This cross bar locks a quadcopter's folding arm, both open and folded. Springs drive it against a hook on the arm; two fingers pull it back by 6 mm. Outdoor use, 480 a year.

Measured along the bar from its middle:
- Fork cheeks from 9.6 to 15 mm on each side. The bar slides in their slots, which share one level lower flank. One slot is 5.06 mm high, the other only 4.47 mm.
- Arm tongues from 5 to 8.75 mm on each side press down on it with 300 N in all.
- Two springs, 4 mm outside diameter, at ±4.2 mm, push square to the bar, 8 N together when latched. They must stay seated if the bar is twisted.
- A finger knob outside each cheek, 8 mm diameter and 6.5 mm long, with an M3 thread through it.

The bar is loaded along narrow lines by the hooks and slides at every folding, so it is stainless 420, turned, hardened and ground to 4.94 mm. That leaves 0.12 mm in the taller slot.

Two 4.2 mm seats, milled to 1.2 mm from the axis, hold the springs. They cut the weakest section. Bending there is 150 N × 5.4 mm = 0.81 N m, about 80 MPa, which is low for hardened steel.

A flat 1.8 mm above the axis, from 9.1 mm outward on one end, lets the bar into the lower slot with 0.2 mm to spare. The slot's roof then stops it turning, so the springs keep their seats.

The plain part is 30.6 mm long, which holds the knobs 0.3 mm clear of each cheek. An M3 stud at each end, with a thread relief at its root, lets a knob pull up against the shoulder.

The model, in build123d:

```python
"""Latch bar. z runs along it from its middle, -y is up, and the springs push from the -x side."""

from build123d import *

FORK_W = 30
BAR_D = 5
BAR_PLAY = 0.06
BAR_LEN, BAR_STUD, BAR_RELIEF = FORK_W + 0.6, 5.5, 1.3
BAR_FLAT = 1.8
BAR_FLAT_FROM = 9.1
SPRING_Y = 4.2
SPRING_POCKET_D = 4.2
BAR_SEAT = 1.2
ON = (Align.CENTER, Align.CENTER, Align.MIN)


def both_sides(x, y):
    return [(x, y), (-x, y)]


def rounded(corners):
    """A polygon through (x, y) or (x, y, corner radius)."""
    with BuildSketch() as outline:
        Polygon(*[c[:2] for c in corners], align=None)
        for x, y, *radius in corners:
            if radius:
                fillet(outline.vertices().sort_by_distance((x, y, 0))[0], radius[0])
    return outline.sketch


def latch_bar_profile():
    """From the middle to one end: shoulder, thread relief and M3 stud."""
    r, z = (BAR_D - BAR_PLAY) / 2, BAR_LEN / 2
    return [(r, z - 0.2), (r - 0.2, z), (1.15, z), (1.15, z + BAR_RELIEF), (1.5, z + BAR_RELIEF), (1.5, z + BAR_STUD - 0.4), (1.1, z + BAR_STUD), (0, z + BAR_STUD)]


end = latch_bar_profile()
with BuildPart() as bar:
    revolve(Plane.XZ * rounded([(r, -z) for r, z in reversed(end)] + end), Axis.Z)
    with Locations(Plane.ZY.offset(BAR_SEAT)):
        with Locations(*both_sides(SPRING_Y, 0)):  # spring seats
            Cylinder(SPRING_POCKET_D / 2, BAR_D, align=ON, mode=Mode.SUBTRACT)
    with Locations((0, -BAR_FLAT, -BAR_FLAT_FROM)):
        Box(BAR_D, BAR_D, BAR_LEN / 2, align=(Align.CENTER, Align.MAX, Align.MAX), mode=Mode.SUBTRACT)

result = bar.part
```
